A desk robot's torso turns on one servo with a vertical shaft; this part joins the two. Measure from the middle of the servo.

The horn's face is 18.6 mm up. A free idler's face is 18.6 mm down and can slide out 0.25 mm. Both are Ø20 with four M3 threads on a 14 mm circle. The servo's case is 25 mm wide and 34 mm high, with a rib 1 mm high on top that starts 12 mm behind the shaft. Its nose reaches 10 mm forward; below the case its holder leaves 12.1 mm round the shaft, down to 32.5 mm. Travel is ±60°.

The torso's collar starts 24 mm up: bore 56.4 mm, outside Ø63, 11 mm high, with a radial M3 screw on each of four sides at half height. Front and rear housings have grooves 3.4 mm wide and 4.2 high above the collar, 14 mm either side of centre, ending 22.7 mm out. The side panels' inner taper rises at 45° from radius 27 mm, 36.5 mm up, with one M3 x 12 screw square to it per side, its head 42 mm out and 44 mm up.

Expect 25 N sideways at 264 mm up. The servo's lead passes up through it; power and camera leads cross its top and need an anchor. 50 a year.

A 25 N push at 264 mm is too much to hang on the horn alone, so a C-shaped strap, 23 mm wide, goes round the servo's nose to the idler. The seats are 37.5 mm apart, and the idler slides out to meet its own. The idler then takes 25 x 245 / 37.5 = 163 N. That bends the 10 mm web by about 6.3 N m at its top: 6,300 / 383 mm³ = 16 N/mm².

Above the strap a Ø56 x 11 mm disc fills the collar and takes its four radial screws. Two ribs 3 mm wide enter the housings' grooves and clock them. Two ears, 10 mm wide, lie along the panels' taper for the slanted screws. The horn's screws go down through the disc in 6.2 mm bores. A notch in the rim passes the servo's lead, and a tunnel in the top takes a cable tie.

I print it in PETG on the strap's front, so both seats open upward and the layers follow the web's pull.

The model, in FreeCAD:

```python
"""Waist bracket."""

import math

import FreeCAD as App
import Part
from FreeCAD import Vector

WAIST_Z = 223
TORSO_Z = 247
SLIP = 0.2
M3_PILOT = 2.5
M3_CLEAR = 3.4
SHORT = 12
HORN_D = 20
HORN_PCD = 14
OVER_DISCS, IDLER_FLOAT = 37.25, 0.25  # the ST3215 over horn and idler; the idler slides out on its post to meet a strap
HORN_FACE = OVER_DISCS / 2
DISC_FACE = {1: HORN_FACE, -1: HORN_FACE + IDLER_FLOAT}
CENTRE_BORE = 6.2
HORN_GRIP = 3.5
STRAP_W, STRAP_INSIDE, STRAP_GAP, STRAP_SEAT = 23, 19, 39, 1
TIE_W = 2.5
TIE_T = 1
TIE_SPAN = 5.4
TIE_BRIDGE = 2.5
TIE_ROOM = 0.6
POWER_WIRE = 1.8
USB_LEAD = 3.5
WAIST_STRAP_FRONT = 29
WAIST_STRAP_LOW = 31.5
DISC_D, EAR_W, EAR_T, EAR_REACH = 56, 10, 12, 13.5
DISC_NOTCH_ANGLE, DISC_NOTCH, DISC_TIE_Y = 205, (18, 6), 14
KEY_X, KEY_W, KEY_H, KEY_REACH = 14, 3, 4, 22.5  # two keys on the disc, which clock the housings
TORSO_W = 92
TORSO_H = 136
COLLAR_D, COLLAR_H, COLLAR_SCREW_Z = 63, 11, 5.5
ROOM_LEDGE = 27
LEDGE_H = 1.5
TAPER_SCREW_Z = 20
TAPER_SCREW_X = 42
PLATE_SCREW = 14
SIDES = (-1, 1)


def seat(point, out):
    """Where a screw's head bears; out points out of the work."""
    return Vector(*point), Vector(*out).normalize()


def moved(by, seats):
    return [(point + by, out) for point, out in seats]


def block(xs, ys, zs):
    size = [abs(b - a) for a, b in (xs, ys, zs)]
    return Part.makeBox(*size, Vector(min(xs), min(ys), min(zs)))


def span(width):
    return -width / 2, width / 2


def profile_yz(points, x=0):
    corners = [Vector(x, y, z) for y, z in points]
    return Part.Face(Part.makePolygon(corners + corners[:1]))


def bore(seats, d, depth, above=0):
    return [Part.makeCylinder(d / 2, depth + above, point + out * above, out * -1) for point, out in seats]


def pilot(seats, screw, d=M3_PILOT):
    return bore(seats, d, screw + 1.5)


def horn_seats(side):
    """The four M3 screws of a horn (1) or an idler (-1), on their 14 mm circle."""
    seats = []
    for k in range(4):
        a = math.radians(45 + 90 * k)
        point = (HORN_PCD / 2 * math.cos(a), HORN_PCD / 2 * math.sin(a), side * (DISC_FACE[side] + HORN_GRIP))
        seats.append(seat(point, (0, 0, side)))
    return seats


def tie_loop(at, thickness, width):
    """A band round the leads and a bridge in the print."""
    centre = at + Vector(0, 0, (USB_LEAD - TIE_BRIDGE) / 2)
    solids = []
    for grown in (thickness, 0):
        w, h = TIE_SPAN + 2 * grown, TIE_BRIDGE + USB_LEAD + 2 * grown
        solid = Part.makeBox(w, width, h, centre - Vector(w / 2, width / 2, h / 2))
        corners = [e for e in solid.Edges if abs(e.CenterOfMass.y - centre.y) < 0.01]
        corners = [e for e in corners if abs(e.BoundBox.YLength - width) < 0.01]
        solids.append(solid.makeFillet(POWER_WIRE / 2 + grown, corners))
    return solids[0].cut(solids[1])


def tie_tunnel(at):
    return tie_loop(at, TIE_T + TIE_ROOM, TIE_W + TIE_ROOM)


TORSO_ON_WAIST = Vector(0, 0, TORSO_Z - WAIST_Z)
DISC_TIE = Vector(0, DISC_TIE_Y, COLLAR_H)
COLLAR_SEATS = [seat((x * COLLAR_D / 2, y * COLLAR_D / 2, COLLAR_SCREW_Z), (x, y, 0)) for x, y in ((0, -1), (0, 1), (-1, 0), (1, 0))]
TAPER_SEATS = [seat((s * TAPER_SCREW_X, 0, TAPER_SCREW_Z), (s, 0, -1)) for s in SIDES]


def strap_seats(top_seats):
    """The seats in which horn and idler slide home, and their screw holes."""
    r, z = HORN_D / 2 + SLIP, -DISC_FACE[-1]
    left, right = Vector(-r, 0, z), Vector(r, 0, z)
    way_in = Part.Wire([
        Part.Arc(left, Vector(0, -r, z), right).toShape(),
        Part.makeLine(right, Vector(r, HORN_D, z)),
        Part.makeLine(Vector(r, HORN_D, z), Vector(-r, HORN_D, z)),
        Part.makeLine(Vector(-r, HORN_D, z), left),
    ])
    tools = [Part.Face(way_in).extrude(Vector(0, 0, DISC_FACE[1] + DISC_FACE[-1]))]
    for side in SIDES:
        face = DISC_FACE[side]
        lead_in = profile_yz([(y, side * z) for y, z in ((HORN_D / 2, face), (STRAP_W / 2, face), (STRAP_W / 2, face + 0.5))], -HORN_D / 2)
        tools.append(lead_in.extrude(Vector(HORN_D, 0, 0)))
    tools += bore(top_seats + horn_seats(-1), M3_CLEAR, PLATE_SCREW)
    tools += bore(top_seats + horn_seats(-1), CENTRE_BORE, 0, above=14)
    return tools


def strap(front, low, high):
    """The C that goes round a servo's nose, with a boss for the idler and one for the horn."""
    gap, boss = STRAP_GAP / 2, HORN_FACE - STRAP_SEAT
    side = profile_yz([(0, -low), (0, -gap), (-STRAP_INSIDE, -gap), (-STRAP_INSIDE, gap), (0, gap), (0, high), (-front, high), (-front, -low)], -STRAP_W / 2)
    part = side.extrude(Vector(STRAP_W, 0, 0))
    inner = [e for e in part.Edges if abs(e.CenterOfMass.x) < 0.01 and abs(e.CenterOfMass.y + STRAP_INSIDE) < 0.01]
    part = part.makeFillet(2.5, inner)
    for z0, z1 in ((-low, -boss), (boss, high)):
        part = part.fuse(Part.makeCylinder(STRAP_W / 2, z1 - z0, Vector(0, 0, z0)))
    return part.removeSplitter()


def keys(top):
    """Two ribs across the waist's disc, whose ends enter the front and the rear housing."""
    ribs = []
    for s in SIDES:
        rib = block([s * KEY_X + v for v in span(KEY_W)], span(2 * KEY_REACH), (top, top + KEY_H))
        ends = [e for e in rib.Edges if abs(abs(e.CenterOfMass.y) - KEY_REACH) < 0.01 and e.CenterOfMass.z > top + 1]
        ribs.append(rib.makeChamfer(0.5, ends))
    return ribs


rim = TORSO_Z - WAIST_Z
top = rim + COLLAR_H

# ears: they lie against the taper of the side panels
root = ROOM_LEDGE - SLIP
tip, knee = root + EAR_REACH, top + LEDGE_H
ears = profile_yz([(root - EAR_T, top), (root, top), (root, knee), (tip, knee + EAR_REACH), (tip, knee + EAR_REACH + 2), (tip - EAR_T / 3, knee + EAR_REACH + EAR_T / 2)])
ears = ears.revolve(Vector(0, 0, 0), Vector(0, 0, 1), 360)
ears = ears.common(block(span(TORSO_W), span(EAR_W), (0, TORSO_H)))

disc = Part.makeCylinder(DISC_D / 2, COLLAR_H, Vector(0, 0, rim))
disc = disc.makeChamfer(0.5, [e for e in disc.Edges if abs(e.CenterOfMass.z - top) < 0.01])

part = strap(WAIST_STRAP_FRONT, WAIST_STRAP_LOW, rim)
for solid in [disc, *keys(top), *ears.Solids]:
    part = part.fuse(solid)
part = part.removeSplitter()

# notch for the waist servo's lead
r = DISC_NOTCH[1] / 2
x0, x1 = [DISC_D / 2 + v for v in span(DISC_NOTCH[0] - DISC_NOTCH[1])]
notch = Part.Wire([
    Part.makeLine(Vector(x0, -r, rim), Vector(x1, -r, rim)),
    Part.Arc(Vector(x1, -r, rim), Vector(x1 + r, 0, rim), Vector(x1, r, rim)).toShape(),
    Part.makeLine(Vector(x1, r, rim), Vector(x0, r, rim)),
    Part.Arc(Vector(x0, r, rim), Vector(x0 - r, 0, rim), Vector(x0, -r, rim)).toShape(),
])
notch = Part.Face(notch).extrude(Vector(0, 0, COLLAR_H))
notch.rotate(Vector(0, 0, 0), Vector(0, 0, 1), DISC_NOTCH_ANGLE)

tools = [tie_tunnel(TORSO_ON_WAIST + DISC_TIE)]
tools += strap_seats(horn_seats(1))
tools += pilot(moved(TORSO_ON_WAIST, COLLAR_SEATS + TAPER_SEATS), SHORT)
tools.append(notch)
for tool in tools:
    part = part.cut(tool)

result = part.removeSplitter()
Part.show(result)
```
